- Seals the removable door of a nitrogen-filled wafer pod against its frame.
- Depths are from the door's face. The door has a groove 3.6 mm wide, floor at 23 and walls up to 26. Its centreline is a rectangle of 354.4 x 296.4 with 13.7 mm corners.
- The frame offers a shoulder at 27.5, flat within 0.4, reaching 4.6 outward of that centreline.
- Inside pressure up to 1.5 kPa during purging. Latches have little force to spare for squeezing.
- It faces clean air, nitrogen and traces of process gas; deionised water; drying at 70 °C. No glue or grease.
- Replaced by hand. One per pod, 20,000 pods a year.

A solid cord squeezed by a quarter would push hard all round 1.28 m of seal. A thin lip that bends needs far less from the latches, so I use a foot with a slanted lip.

The lip would reach 28.9 mm deep, and the shoulder stops it at 27.5. That is 1.4 mm on a 5.9 mm section, or 24%, and the shoulder's 0.4 mm of unevenness still leaves 1.0 mm. The lip thins toward its edge, so it follows the surface.

The foot's fins are 4.2 mm wide in the 3.6 mm groove and grip it without glue; a person can pull the ring out and press in another.

FKM stands the gases and the heat. The ring is compression moulded whole, since a joint in a cord could leak and shed particles. The mould parts at the fins, which keeps flash off the lip.

The lip leans outward, so purge pressure tends to lift it. Only its own stiffness resists, and that needs a leak test at 1.5 kPa.

CAD program (CadQuery, mm):

```python
"""Gasket. A finned foot that grips the groove, and a slanted lip that the frame's shoulder bends."""

import cadquery as cq

DOOR_W = 365
DOOR_H = 307
DOOR_R = 19
SHEET = 3
FLOOR_AT = 20
RIB_AT = 26
SHOULDER_AT = 27.5
INNER_AT = FLOOR_AT + SHEET
GROOVE_IN, GROOVE_W, FIN_AT = 5.3, 3.6, INNER_AT + 1.5  # gasket groove, in from the door's edge
SQUEEZE = 1.4  # the gasket's lip is drawn so far into the frame's shoulder


def door_outline(inset):
    x, y, r = DOOR_W / 2 - inset, DOOR_H / 2 - inset, DOOR_R - inset
    return (
        cq.Workplane("XY")
        .moveTo(x, 0)
        .lineTo(x, r - y)
        .tangentArcPoint((-r, -r))
        .lineTo(r - x, -y)
        .tangentArcPoint((-r, r))
        .lineTo(-x, y - r)
        .tangentArcPoint((r, r))
        .lineTo(x - r, y)
        .tangentArcPoint((r, -r))
        .close()
    )


fin, tip, root = GROOVE_W / 2 + 0.3, SHOULDER_AT + SQUEEZE, RIB_AT - 0.3
section = [(-0.9, INNER_AT), (0.9, INNER_AT), (fin, FIN_AT), (0.9, root - 0.3), (0.1, root), (2.6, tip), (1.9, tip), (-1.3, root),
           (-fin, FIN_AT)]
path = door_outline(GROOVE_IN)
gasket = (
    cq.Workplane("XZ")
    .polyline([(DOOR_W / 2 - GROOVE_IN + x, -depth) for x, depth in section])
    .close()
    .sweep(path)
)

result = gasket
```
